- Packs and clamps a carrier plate onto two arm tubes.
- Datum: the arm's axis, seen from its end. Arm: 25 mm wide × 45 mm high, corner radius 4.5 mm.
- The carrier's underside must lie 20 mm above the arm's top. Something must also pass under the arm.
- Two M10 bolts run down past the arm, one on each side, with 8 kN each.
- One arm is gripped. The other must slide freely, so its bolts carry 16 mm spacer sleeves, which must clear the arm by at least 0.5 mm.
- The carrier lifts with 0.4 kN an arm.
- Sand and rain.
- 200 clamps a year, with two arms each.

One plate can do every job here: two stacked above each arm make the 20 mm, and a third closes the joint below. That is six of one part for each clamp, and no special packing piece.

The holes are 43 mm apart. A 16 mm sleeve then passes the 25 mm arm with 1 mm to spare on each side, if all is centred. The bolt's play in its hole (0.5 mm) and that of the sleeve's 11 mm bore on the bolt (0.5 mm) can use this up, so a 1 mm shim must stand between each sleeve and the arm while the bolts are tightened, and come out afterwards.

The lower plate bends where the arm's flat ends, 13.5 mm from a bolt: 8 kN × 13.5 mm = 108 N m. At 30 × 10 mm this gives 216 MPa, so it is S355. The lifting load adds little.

The plate is 70 mm long, which leaves 13.5 mm from each hole's centre to the end. Outline and 11 mm holes are laser-cut, and the edges are tumbled before painting.

CAD program (build123d, mm):

```python
"""Saddle. x runs across the arm and y along it; z is up from the middle of the plate's own underside, not from the arm's axis."""

from functools import cache
from build123d import *

SIDES = (-1, 1)
CLEAR = {6: 6.6, 8: 9, 10: 11, 12: 13, 16: 17}  # clearance holes
SADDLE = (70, 30, 10)
SADDLE_BOLT = 21.5
Z = Vector(0, 0, 1)


def holes(d, *points, way=Z):
    """Holes right through the piece."""
    with Locations(*[Plane(Vector(p), z_dir=way) for p in points]):
        Hole(d / 2)


def block(w, h, t, r, centre=(0, 0)):
    """A plate with round corners."""
    with BuildSketch() as s:
        with Locations(centre):
            RectangleRounded(w, h, r)
    extrude(s.sketch, t)


@cache
def make_saddle():
    with BuildPart() as p:
        block(*SADDLE, 4)
        holes(CLEAR[10], *[(s * SADDLE_BOLT, 0) for s in SIDES])
    return p.part


result = make_saddle()
```
